Please design the outward half of a two-piece toy foot. It's the side people see, so no fastener may show.

Origin is the ankle axis, with x toward the toe and depth measured from the seam. The toe touches the floor with a round end of 2.1 mm radius, centred 31 mm from the ankle. A link hangs the foot at the ankle. It is 2 mm thick, centred on the seam, with a 4.2 mm eye and a 3.4 mm bar that swings between 165 and 275 degrees.

The other half has a 4.2 mm socket at the ankle, 1.95 deep, with a 2 mm tapping screw coming through it, and a 1.7 mm hole at (28.5, -0.6), 2.6 deep. The screw's tip reaches 2.8 past the seam into your half.

Up to 13 N acts at the toe, on household floors. Yearly need: 400,000.

One feature at the ankle does most of the work. A 4 mm pin passes through the link's eye and 1.95 mm into the other half, so it is pivot and locator, and its core takes the screw. The pilot hole is blind and stops 1.5 mm below the outer face, which stays closed.

One screw alone would let the toes slide past each other. A 1.5 mm peg, 2 mm long, near the toe keeps them in line.

The half is injection-moulded ABS, tough enough for knocks and good-looking as moulded. Walls are 1.5 mm and the dome is 6.7 deep at the ankle, falling toward the toe. The toe itself is solid, because it takes the floor load and the wear. A boss face 1.15 from the seam gives the link 0.15 mm at its side, and a notch in the seam clears its swing. Two shallow grooves are decoration.

The part in CadQuery (millimetres):

```python
"""Foot plain half B."""

import math
from itertools import accumulate
import cadquery as cq

FINE_DRAFT = 0.6
SMALL_WALL = 1.5
END_PLAY = 0.15  # beside an eye
LEAD_IN = 0.3  # chamfer of pins and bores
GROOVE_W, GROOVE_DEEP = 0.7, 0.4  # panel lines
PILOT = 1.6  # holes for 2 mm tapping screws
BOSS_D = 6.6
TOE = 31
THIGH_H = 8.5
FOOT_SPINE = [(-0.4, -0.5, 7.9), (5, -1.6, 6.7), (11, -2.7, 5), (18, -2.6, 3.8), (25, -1.5, 2.9), (TOE, 0, 2.1)]
FOOT_H, FOOT_TAPER, FOOT_BOSS = 6.7, 0.06, 7.5
FOOT_GILLS = [(5.2, -1.2, 4), (7.2, -1.6, 3)]  # x, y, length
LINK_T = 2
LINK_W = 3.4
LINK_PIN = 4
BESIDE = LINK_T / 2 + END_PLAY  # from the seam to the boss face beside the link


def polar(radius, angle):
    return cq.Vector(radius * math.cos(math.radians(angle)), radius * math.sin(math.radians(angle)), 0)


def heading(way):
    return math.degrees(math.atan2(way.y, way.x))


DOWEL_AT = (TOE - 2.5, -0.6)


def slope(angle):
    return math.tan(math.radians(angle))


def pin(d, tip, root, draft=FINE_DRAFT):
    """A round post or hole along Z: d across at tip, and wider by the draft toward root."""
    long = abs(root - tip)
    way = cq.Plane(origin=(0, 0, tip), xDir=(0.6, 0.8, 0), normal=(0, 0, root - tip))
    if draft:
        post = cq.Solid.makeCone(d / 2, d / 2 + long * slope(draft), long)
    else:
        post = cq.Solid.makeCylinder(d / 2, long)
    return cq.Workplane(obj=post.moved(way.location))


def cored(d, bottom, mouth):
    """A drafted hole that is d across at half its depth."""
    return pin(d - abs(mouth - bottom) * slope(FINE_DRAFT), bottom, mouth)


def nose(d, at, way, size=LEAD_IN):
    """The chamfered end of a pin, which points toward +Z (1) or -Z (-1) and ends at this height."""
    return pin(d - 2 * size, at, at - way * size, 45)


def peg(d, tip, root, draft=0):
    """A pin with a chamfered tip."""
    way = math.copysign(1, tip - root)
    return pin(d, tip - way * LEAD_IN, root, draft).union(nose(d, tip, way))


def fan(start, end, reach, half_width, height):
    """The room that a bar of this half width sweeps about the origin, as a notch in the seam."""
    first, last = polar(half_width, start - 90), polar(half_width, end + 90)
    rim = [first, first + polar(reach, start), polar(1.3 * reach, (start + end) / 2), last + polar(reach, end), last]
    return (
        cq.Workplane("XY")
        .workplane(offset=-0.5)
        .polyline([(p.x, p.y) for p in rim])
        .close()
        .extrude(height + 0.5)
    )


def pillow(spine, height, inset=0.0, taper=0.0):
    """A smooth half body on z = 0 round a spine of (x, y, radius); its height falls by taper along x."""
    middles = [cq.Vector(x, y, 0) for x, y, _ in spine]
    last = len(spine) - 1
    ways = [heading(middles[min(k + 1, last)] - middles[max(k - 1, 0)]) for k in range(len(spine))]
    spokes = [
        *((k, -90) for k in range(last + 1)),
        (last, -45), (last, 0), (last, 45),
        *((k, 90) for k in range(last, -1, -1)),
        (0, 135), (0, 180), (0, 225),
    ]
    rim = [middles[k] + polar(spine[k][2] - 0.8, ways[k] + turn) for k, turn in spokes]
    knots = [0, *accumulate((b - a).Length for a, b in zip(rim, rim[1:] + rim[:1]))]
    sections = []
    for t in (k / 6 for k in range(7)):
        weights = (1 - t) ** 3, 3 * t * (1 - t) ** 2, 3 * t * t * (1 - t), t**3
        wide, high = (
            sum(w * v for w, v in zip(weights, values)) for values in ((1, 0.97, 0.74, 0.3), (0, 0.58, 0.97, 1))
        )
        flat = [middles[k] + polar((spine[k][2] - inset) * wide, ways[k] + turn) for k, turn in spokes]
        points = [cq.Vector(p.x, p.y, high * (height - inset - taper * p.x)) for p in flat]
        sections.append(cq.Wire.assembleEdges([cq.Edge.makeSpline(points, periodic=True, parameters=knots)]))
    return cq.Workplane(obj=cq.Solid.makeLoft(sections))


gills = cq.Workplane("XY").workplane(offset=FOOT_H - 3)
for x, y, long in FOOT_GILLS:
    gills = gills.moveTo(x, y).slot2D(long, GROOVE_W + 0.2, 80)
gills = gills.extrude(4).cut(pillow(FOOT_SPINE, FOOT_H, GROOVE_DEEP, FOOT_TAPER))

leg_room = pillow(FOOT_SPINE[:-1], FOOT_H, SMALL_WALL, FOOT_TAPER).cut(pin(BOSS_D - 0.3, BESIDE, THIGH_H))
foot_slot = fan(165, 275, 11, LINK_W / 2 + 0.3, BESIDE)

foot = (
    pillow(FOOT_SPINE, FOOT_H, taper=FOOT_TAPER)
    .cut(gills)
    .union(pin(BOSS_D - 0.3, FOOT_BOSS, FOOT_BOSS - 3.5, 2))
    .cut(leg_room)
    .cut(foot_slot)
)

# a pin that carries a link's eye and takes the screw
foot = foot.union(peg(LINK_PIN, -BESIDE - 0.8, BESIDE))
foot = foot.cut(cored(PILOT - 0.05, FOOT_BOSS - SMALL_WALL, -BESIDE - 0.9))

# a dowel keeps the toes in line
foot = foot.union(peg(1.5, -2, 0.2).translate((*DOWEL_AT, 0)))

result = foot
```
